A toy quadcopter hangs in a cage that turns freely round it. This part crosses the body and carries the cage at both ends. X is measured along it from the body's middle, in mm.

- Body: slots 1.8 wide, round at the closed side, through flanks at X ±12.7. At X 10.3 there is a pocket 3.6 across and 1.1 wide, which must take the end load both ways.
- End sleeves: bores of 1.78 with three lands on 1.70 (±0.045), their floors at X ±38.5. They must not slip or turn.
- A circuit board lies 1.25 above the centre line, between X ±7.7.
- Loads in a 1 m fall: 20 N across at X ±45, or 50 N along.
- Must not stay bent. Indoor air.
- 200,000 a year.

Bending decides this part. From the flank to the load is about 33 mm, so 20 N on a 1.8 mm wire gives 20 × 33 / 0.57 = 1,150 MPa. A thicker wire would not fit the slots, so strength has to come from the steel: 420 stainless, hardened to 48 HRC after forming.

The length is 77 mm, so both ends bottom in their sleeves. A collar of 3.4 × 1 mm at X 10.3 fills the pocket and takes the 50 N. It takes up 3.6 mm of wire, which is 2.0 diameters and upsets in one blow. A 0.1 mm radius eases its edges.

The ends are pointed by 0.3 mm to enter the bores. Knurls are rolled where the sleeves grip, held to 1.8 ± 0.035 mm over their crests.

CAD program (build123d, mm):

```python
"""Axle. It is drawn along Z: z here is the brief's X, from the body's middle."""

import functools
from build123d import *

LEAD_IN = 0.3
AXLE_D = 1.8
AXLE_LENGTH = 77
COLLAR_D, COLLAR_WIDTH, COLLAR_AT = 3.4, 1, 10.3  # it takes a side crash either way, on 6 mm2 of the shells


@functools.cache
def make_axle():
    with BuildPart() as axle:
        Cylinder(AXLE_D / 2, AXLE_LENGTH)
        chamfer(axle.edges().filter_by(GeomType.CIRCLE), LEAD_IN)
        with Locations((0, 0, COLLAR_AT)):
            Cylinder(COLLAR_D / 2, COLLAR_WIDTH)
        fillet(axle.edges(Select.LAST).filter_by(GeomType.CIRCLE), 0.1)
    return axle.part


result = make_axle()
```
